A mounted implement hangs on the tractor's two lower links, and above each link a post joins the hitch to the frame. Take the link pin's centre as datum. The post stands under a front beam 100 mm wide, whose underside is 450 mm up and whose front face is 90 mm behind the pin. It ends below on a cross tie whose top is 50 mm up, with an 8 mm hole under the middle of the post to vent and drain it. Two pin plates, 12 mm thick with 50 mm between them, bear on its front face up to 200 mm. In a hard bounce the link pushes 41 kN rearward and 21 kN upward. Braces on the tie take most of the push, but the post must survive it alone if one cracks. We need 60 a year, for outdoor use.

The post is a short lever, so I size it for the case without a brace: 41 kN at 450 mm is 18.5 kN m at the beam. Square tube of 100 × 100 × 6 mm has a section modulus near 63,000 mm³, which gives about 295 MPa. S355 yields at 355, so the post springs back, though with little to spare. The upward force acts ahead of the post and relieves it slightly.

A width of 100 mm also puts its front face flush with the beam's. Between the rounded corners 76 mm stays flat, and the two plates need 12 + 50 + 12 = 74 mm, so both stand on flat steel.

The length is 450 − 50 = 400 mm. Both ends are sawn square and the post has no holes of its own, since the tie's hole vents and drains it.

CAD program (build123d, mm):

```python
"""Hitch post, laid along x: x = 0 is its top end, 450 above the link pin's centre, and x runs down to the tie.

DECK and HITCH_Z, the link pin's centre, are heights from the ground.
"""

import math
from build123d import *

DECK = 1400  # top of the frame
BEAM = (100, 150, 6)
SOFFIT = DECK - BEAM[1]
HITCH_Z = 800
HITCH_POST, HITCH_TIE = (100, 100, 6), (100, 100, 8)
HITCH_POST_L = SOFFIT - HITCH_Z - HITCH_TIE[1] / 2


def saw_ends(start, end, start_bevel, end_bevel):
    """Two cuts across the x axis; a bevel leans the cut toward +x at the top."""
    for x, bevel, keep in ((start, start_bevel, Keep.TOP), (end, end_bevel, Keep.BOTTOM)):
        split(bisect_by=Plane((x, 0, 0), z_dir=(1, 0, -math.tan(math.radians(bevel)))), keep=keep)


def box_tube(section, start, end, start_bevel=0, end_bevel=0):
    """Hollow section along x."""
    w, h, wall = section
    with BuildSketch(Plane.YZ.offset(start - h)) as ring:
        RectangleRounded(w, h, 2 * wall)
        RectangleRounded(w - 2 * wall, h - 2 * wall, wall, mode=Mode.SUBTRACT)
    extrude(ring.sketch, amount=end - start + 2 * h)
    saw_ends(start, end, start_bevel, end_bevel)


with BuildPart() as post:
    box_tube(HITCH_POST, 0, HITCH_POST_L)

result = post.part
```
